Two flexible blades on a robot vacuum's roller flick dust off hard floors. That makes 200,000 a year.

The core is 22 mm across and turns 19.5 mm above the floor, in a chamber of 20.7 mm radius. Lengths start at the core's idle end; the core is 159.5 mm long. A groove for the blade runs from 0.5 to 159 mm. It is 3.66 mm wide, with its floor 10.2 mm from the axis, and bows 11 mm sideways along an arc.

Two guard bars, 1.4 mm wide, cross the mouth at 52 and 107 mm. Their upper sides pass 12.1 mm from the axis.

The roller runs at 1,270 rpm. The blade should just miss a flat hard floor, bend over crumbs and carpet, and stay in its groove. It meets grit, hair and damp.

Bending over crumbs thousands of times an hour calls for an elastomer, and TPE can be injection moulded with foot and blade in one piece.

The tip's radius is 19.3 mm. It clears a hard floor by 0.2 mm and the chamber by 1.4 mm. The blade tapers from about 1.3 mm at the core to 1 mm at the tip, which is draft for the mould and lets the tip bend first.

The foot is 3.6 mm wide and 1.2 mm high. It fills the groove with 0.03 mm to spare on each side and gives a broad face for glue. It stands 0.4 mm above the core.

At each guard bar the blade has a gap 4 mm wide, which leaves 1.3 mm on either side. The foot runs on below the gaps and holds the three lengths together as one part. It clears the bars by 0.7 mm.

The blade follows the groove's arc, so it sweeps the floor bit by bit along its length.

The part in build123d (millimetres):

```python
"""Roller blade. The roller's axis is the x axis, with the core's idle end at x = -86; the blade stands up along +z."""

import math
from build123d import *

DRAFT = 1
MOUTH_X0 = -87.5
MOUTH_X1 = 75
BAR_XS = (-34, 21)
CORE_D = 22
ADD, CUT, KEEP = Mode.ADD, Mode.SUBTRACT, Mode.INTERSECT


def disc(at, d):
    return Face(Wire.make_circle(d / 2, Plane(origin=(*at, 0))))


def outline(*points, r=0):
    """A closed outline. A pair of points in the list is an arc through the first to the second."""
    here, edges = points[0], []
    for step in [*points[1:], points[0]]:
        if isinstance(step[0], tuple):
            edges.append(Edge.make_three_point_arc(here, *step))
        elif math.dist(here, step) > 1e-6:
            edges.append(Edge.make_line(here, step))
        here = step[1] if isinstance(step[0], tuple) else step
    with BuildSketch() as sketch:
        add(Face(Wire(edges)))
        if r:
            fillet(sketch.vertices(), r)
    return sketch.face()


def drafted(face, base, to, angle=DRAFT):
    """The sketch laid at height base and extruded to the other height, narrowing by the draft angle."""
    way = math.copysign(1, to - base)
    solid = Solid.extrude(face.moved(Pos(0, 0, base)), (0, 0, to - base))
    sides = [f for f in solid.faces() if abs(f.normal_at().Z) < 0.5]
    return solid.draft(sides, Plane((0, 0, base), z_dir=(0, 0, way)), angle) if angle else solid


def along_x(face, x0, x1):
    """A sketch in (y, z) extruded along x."""
    return Solid.extrude(Plane.YZ.offset(x0) * face, (x1 - x0, 0, 0))


def pad(faces, base, to, angle=DRAFT, mode=ADD):
    add([drafted(f, base, to, angle) for f in (faces if isinstance(faces, list) else faces.faces())], mode=mode)


ROLLER_X0 = MOUTH_X0 + 1.5
ROLLER_X1 = MOUTH_X1 - 1.5
ROW_SWEEP = 5.5
BLADE_R = 19.3
BLADE_FOOT_R = 10.2


def row_outline(half, reach):
    """A curved row along the roller, in (x, across)."""
    mid, x0, x1 = (ROLLER_X0 + ROLLER_X1) / 2, ROLLER_X0 + reach, ROLLER_X1 - reach
    return outline((x0, ROW_SWEEP - half), ((mid, -ROW_SWEEP - half), (x1, ROW_SWEEP - half)), (x1, ROW_SWEEP + half), ((mid, half - ROW_SWEEP), (x0, ROW_SWEEP + half)))


def roller_body(r):
    return along_x(disc((0, 0), 2 * r), ROLLER_X0, ROLLER_X1)


def bar_gaps(r):
    """Room for the guard's two bars."""
    return [along_x(disc((0, 0), 50) - disc((0, 0), 2 * r), x - 2, x + 2) for x in BAR_XS]


def blade_foot(r, play=0):
    """The strip along the roller in which a blade is rooted, out to that radius."""
    return drafted(row_outline(1.8 + play, 0.5 - play), 6, 13, 0) & (roller_body(r) - roller_body(BLADE_FOOT_R + 0.03 - play))


with BuildPart() as blade:
    pad(row_outline(0.75, 1), 6, BLADE_R + 1)
    add(roller_body(BLADE_R), mode=KEEP)
    add([roller_body(CORE_D / 2 - 0.3), *bar_gaps(CORE_D / 2)], mode=CUT)
    add(blade_foot(CORE_D / 2 + 0.4))

result = blade.part
```
